- Keeps a lifting lug in the middle of a shackle, so that the load of 4.1 kN hangs under the trolley's centre.
- One sits on each side of the lug, on the shackle's bolt.
- Datum: the bolt's axis. Bolt diameter 22 mm; shackle jaw 30 mm wide between the eyes; lug 15 mm thick.
- The lug's end is round, 56 mm in diameter. The shackle's eyes are 46 mm in diameter.
- The shackle swings a few degrees on the lug, so the faces rub lightly. Only small side forces act.
- It must slip in by hand when the shackle is fitted.
- Workshop air with scale dust; 400 a year.

Without spacers the lug could slide 7.5 mm off centre, and 4.1 kN would then twist the trolley with 31 N m. The free width is 30 - 15 = 15 mm. Two rings, each 7 mm long, fill 14 mm of it and leave 1 mm in all for fitting and swinging.

The 22.5 mm bore slips over the bolt. An outside diameter of 36 mm keeps the whole face on both the 46 mm eye and the lug.

A plain ring is quickest turned and parted off the bar. I use stainless steel 303: it machines well, and needs no coating that the rubbing faces would wear through. Tumbling takes off the burrs.

The model, in build123d:

```python
"""Shackle spacer."""

from build123d import *

def half_section(outside, inside=None):
    """The section of a round piece; outside and inside are (diameter, z), from the bottom up."""
    inside = inside or [(0, outside[0][1]), (0, outside[-1][1])]
    with BuildSketch(Plane.XZ) as section:
        Polygon(*[(d / 2, z) for d, z in outside + inside[::-1]], align=None)
    return section.sketch


def turned(outside, inside=None):
    with BuildPart() as part:
        revolve(half_section(outside, inside), Axis.Z)
    return part.part


SHACKLE_SPACER_L = 7
SHACKLE_SPACER = [(36, 0), (36, SHACKLE_SPACER_L)], [(22.5, 0), (22.5, SHACKLE_SPACER_L)]

result = turned(*SHACKLE_SPACER)
```
